Two mounting rails lie on the deck of an outdoor robot. Each sawn rail end needs a cover that hides the edge and lets straps and cables slide over it.
- Rail end: 40 mm wide, 16 mm high, standing on the deck.
- Fixing: one 2.9 × 9.5 mm tapping screw from below, through the 1.9 mm deck, on the rail's centreline and 7 mm from the cover's back.
- A deck screw with a 7.6 mm head sits on the same line, 32.7 mm from the cover's back at the nearest; it must come out with the cover in place.
- One cover in four hides a 2.4 GHz aerial, 12 × 12 × 4 mm, lying on the deck from 3.2 to 15.2 mm from the back and from 5.5 to 17.5 mm off the centreline. The signal must pass.
- Sun, rain and knocks.
- 2,000 a year, all alike.

Radio has to pass and the sun shines on it, so this is a plastic part, and ASA stands ultraviolet light well. 2,000 a year justify a simple two-plate mould that parts on the sole.

The shape is a wedge 27 mm long. It matches the rail's 40 × 16 mm at the back and falls at about 30° to a 1.5 mm toe. It is hollow with 2 mm walls, which avoids sink marks and leaves room for the aerial: over its far edge the roof's inside is still about 6 mm up, against the aerial's 4 mm. Three places are thicker, up to about 3 mm: the toe on both sides of its notch, where it is solid for 4.5 mm, the roof over the screw's post, and the top edge at the back. Faint sink marks may show there.

A post inside carries the screw. Its hole tapers from 2.4 to 2.2 mm and is 10.6 mm deep, more than the 7.6 mm the screw enters. The outer sides have 1° of draft. A shallow notch in the toe gives the deck screw's head and its key more room.

The part in CadQuery (millimetres):

```python
"""Rail cap. A hollow wedge; its back is at y = 0 and its toe toward +y."""

import math

import cadquery as cq

RAIL_W = 40
RAIL_H = 16
CAP_L, CAP_FLAT, CAP_TOE, CAP_WALL, CAP_BOSS = 27, 2, 1.5, 2, 7


def flipped(corners):
    return [(-c[0], *c[1:]) for c in corners]


def both(corners):
    """A symmetric outline from its +x half."""
    return [*corners, *flipped(corners)[::-1]]


def rounded(width, length, radius):
    return cq.Sketch().rect(width, length).vertices().fillet(radius)


slope = (RAIL_H - CAP_TOE) / (CAP_L - CAP_FLAT)
roof = cq.Plane(origin=(0, CAP_FLAT, RAIL_H), xDir=(1, 0, 0), normal=(0, slope, 1))

hollow_l = CAP_L - 2 * CAP_WALL - 2.5
boss = cq.Solid.makeCone(2.8, 3.05, RAIL_H, pnt=cq.Vector(0, CAP_BOSS, 0))
hollow = (
    cq.Workplane("XY", origin=(0, CAP_WALL + hollow_l / 2, 0))
    .placeSketch(rounded(RAIL_W - 2 * CAP_WALL, hollow_l, 1))
    .extrude(RAIL_H - CAP_WALL, taper=1)
    .cut(cq.Workplane(roof).workplane(offset=-CAP_WALL).rect(100, 100).extrude(50))
    .faces(cq.selectors.DirectionSelector(roof.zDir))
    .edges()
    .fillet(0.6)
    .cut(cq.Workplane(obj=boss))
)

# the toe is notched for the deck screw
notch_h = RAIL_H / 2
notch_base = cq.Wire.makePolygon(both([(8, CAP_L - 2.5), (12, CAP_L + 1)]), close=True)
notch_top = notch_base.offset2D(notch_h * math.tan(math.radians(1)), "intersection")[0]
notch = cq.Solid.makeLoft([notch_base, notch_top.moved(cq.Location((0, 0, notch_h)))])

screw_hole = cq.Solid.makeCone(1.2, 1.1, 10.6, pnt=cq.Vector(0, CAP_BOSS, 0))
cap = (
    cq.Workplane("XY", origin=(0, CAP_L / 2, 0))
    .placeSketch(rounded(RAIL_W, CAP_L, 0.8))
    .extrude(RAIL_H, taper=1)
    .cut(cq.Workplane(roof).rect(100, 100).extrude(50))
    .cut(cq.Workplane(obj=notch))
    .cut(hollow)
    .cut(cq.Workplane(obj=screw_hole))
)

result = cap
```
